A small motor in a toy drives a slow crank through two equal reduction stages. One gear design must serve both. All teeth are module 0.5, 20 degrees. Heights are from the rear boss.
- It runs free on a fixed 2 mm steel pin between bosses 8.05 mm apart, each about 4.5 mm across.
- First place: driven by a 12-tooth pinion with a profile shift of +0.3, 15 mm away, at 4.7 to 9.4 mm height.
- The second copy stands 15 mm from the first and 3.4 mm further back, and is driven by it.
- Second place: drives a 60-tooth wheel with a shift of −0.3, 18 mm away, at 0.5 to 3.7 mm. That wheel lifts 0.8 mm when its clutch slips.
- Speeds are 1,500 and 375 rpm. The worst torque is about 13 mN m, on the second copy.
- Greased, indoors, and quiet enough for a toy.
- 400,000 a year.

The centre distances settle the teeth. At module 0.5, 15 mm takes 60 teeth in all, so the wheel has 48 against the 12-tooth driver. Likewise 18 mm takes 72, so the pinion has 12. A 12-tooth pinion needs a shift of about 0.3 to escape undercut; the wheel gets −0.3, which keeps the centre distance.

Both sets of teeth are moulded as one acetal piece, which runs well on steel and needs no joint between them. The pinion is 5.2 mm long, so the 60-tooth wheel can lift 0.8 mm without leaving it or touching the wheel above. The wheel is 2.4 mm thick.

At 13 mN m the pinion's teeth carry 13 / 3 = 4.3 N. Over 3.2 mm of width, with a form factor of 0.3, that is about 9 MPa, low for acetal.

The bore is 2.1 mm. A recess 0.9 mm deep thins the web to 1.5 mm and gives the gate a place away from the hub's rubbing face.

The part in CadQuery (millimetres):

```python
"""Compound gear."""

import math
import cadquery as cq

MODULE, SHIFT, BACKLASH = 0.5, 0.3, 0.1
PINION_N = 12
GEAR_N = 48
RUN_D = 2.1
GEAR_PINION_T = 5.2
GEAR_T = 2.4
GEAR_RECESS = 0.9


def tan(degrees):
    return math.tan(math.radians(degrees))


def polar(r, degrees):
    return r * math.cos(math.radians(degrees)), r * math.sin(math.radians(degrees))


def turned(*points):
    """A profile of (radius, depth) points turned about Z."""
    return cq.Workplane("XZ").polyline(points).close().revolve(360, (0, 0, 0), (0, 1, 0))


def teeth(count, shift, z0, z1):
    """An involute spur gear of 20 degrees; the middle of one tooth lies on X."""
    pitch = MODULE * count / 2
    base, root, tip = pitch * math.cos(math.radians(20)), pitch - MODULE * (1.25 - shift), pitch + MODULE * (1 + shift)
    involute = lambda r: math.degrees(math.tan(a := math.acos(min(base / r, 1))) - a)
    half = lambda r: math.degrees((MODULE * (math.pi / 2 + 2 * shift * tan(20)) - BACKLASH / 2) / (2 * pitch)) + involute(pitch) - involute(r)
    start = max(base, root)
    mid = (start + tip) / 2
    gear = cq.Workplane("XY", origin=(0, 0, z0)).moveTo(*polar(root, -half(start)))
    for middle in (k * 360 / count for k in range(count)):
        if start > root:
            gear = gear.lineTo(*polar(start, middle - half(start)))
        gear = (
            gear.threePointArc(polar(mid, middle - half(mid)), polar(tip, middle - half(tip)))
            .lineTo(*polar(tip, middle + half(tip)))
            .threePointArc(polar(mid, middle + half(mid)), polar(start, middle + half(start)))
        )
        if start > root:
            gear = gear.lineTo(*polar(root, middle + half(start)))
        gear = gear.lineTo(*polar(root, middle + 360 / count - half(start)))
    return gear.close().extrude(z1 - z0)


def bore(d, z0, z1):
    """A bore with a lead-in at both ends."""
    return turned((0, z0), (d / 2 + 0.2, z0), (d / 2, z0 + 0.3), (d / 2, z1 - 0.3), (d / 2 + 0.2, z1), (0, z1))


top = GEAR_PINION_T + GEAR_T
result = (
    teeth(GEAR_N, -SHIFT, GEAR_PINION_T, top)
    .union(teeth(PINION_N, SHIFT, 0, GEAR_PINION_T))
    .cut(turned((2.6, top), (2.9, top - GEAR_RECESS), (9.5, top - GEAR_RECESS), (9.8, top)))
    .cut(bore(RUN_D, 0, top))
)
```
